- Holds the rim of an ion source's outer grid, at down to -500 V, under an earthed front plate.
- Datum: the source's axis and the top of the grid's rim, which is molybdenum, flat from 82.5 to 105 mm radius.
- Twelve 5 mm balls (96 mm radius, every 30° from 7.5°) press the rim up with 80 N each. Their crowns stand 0.5 mm above the datum, 3 mm wide there.
- The plate's underside is at 9 mm, on six insulating spacers 3 mm high (92 mm radius, every 60° from 52.5°). An 8 mm ceramic stem runs through each.
- A contact post with a 6 mm long M3 stud comes from below at 94 mm radius, 262.5°.
- Earthed metal: a skirt of 81 mm radius reaching down to 5 mm, and a ring of 109 mm bore radius. Keep 1 mm or more away.
- Vacuum; about 350 °C here, 220 °C at the plate (estimates).
- Yearly need: 120.

Steel grows more than the molybdenum it holds: 96 mm × 12×10⁻⁶ × 330 K ≈ 0.38 mm at the balls. So the balls' crowns stand in twelve radial tracks, 3.2 mm wide and 1 mm deep. These leave 0.1 mm a side across but 0.85 mm along the radius, and the crowns never touch bottom.

The ring is 304L, cut as a blank, turned, drilled and milled, with no die or mould. The spacers leave 6 mm for its thickness. Between spacer and ball it bends about 80 × 25³ / (3 × 180,000 × 390) ≈ 0.006 mm, so the grid stays flat.

Its bore radius of 83.5 mm starts 1 mm outside the bend of the grid and clears the skirt by 2.5 mm. The outside matches the rim at 105 mm, 4 mm from the earthed ring.

Holes of 8.5 mm centre it on the stems. Their 0.25 mm a side takes its growth past the plate, 92 × 17×10⁻⁶ × 130 ≈ 0.20 mm. The post screws into a tapped M3 hole.

The model, in CadQuery:

```python
"""Accelerator support."""

import cadquery as cq


def spaced(count, first):
    return [first + 360 * i / count for i in range(count)]


BOLT_R = 92
STACK_ANGLES = spaced(6, 52.5)
GRID_R = 105
BALL_R = 96
BALL_ANGLES = spaced(12, 7.5)
TRACK_L, TRACK_W, TRACK_H = 1.5, 3.2, 1  # unloaded tracks centre the balls' crowns while hot steel outgrows molybdenum by 0.38
SUPPORT_T = 6
ACCEL_BORE_R = 83.5
STEM_HOLE = 8.5
POST_R = 94
ACCEL_POST = 262.5
POST_SCREW = 3

tracks = (
    cq.Workplane("XY")
    .polarArray(BALL_R, BALL_ANGLES[0], 360, len(BALL_ANGLES))
    .slot2D(TRACK_L + TRACK_W, TRACK_W)
    .extrude(TRACK_H)
)

result = (
    cq.Workplane("XY")
    .circle(GRID_R)
    .circle(ACCEL_BORE_R)
    .extrude(SUPPORT_T)
    .cut(tracks)
    .faces(">Z")
    .workplane(origin=(0, 0, SUPPORT_T))
    .polarArray(BOLT_R, STACK_ANGLES[0], 360, len(STACK_ANGLES))
    .hole(STEM_HOLE)
    .polarArray(POST_R, ACCEL_POST, 360, 1)
    .hole(POST_SCREW)
)
```
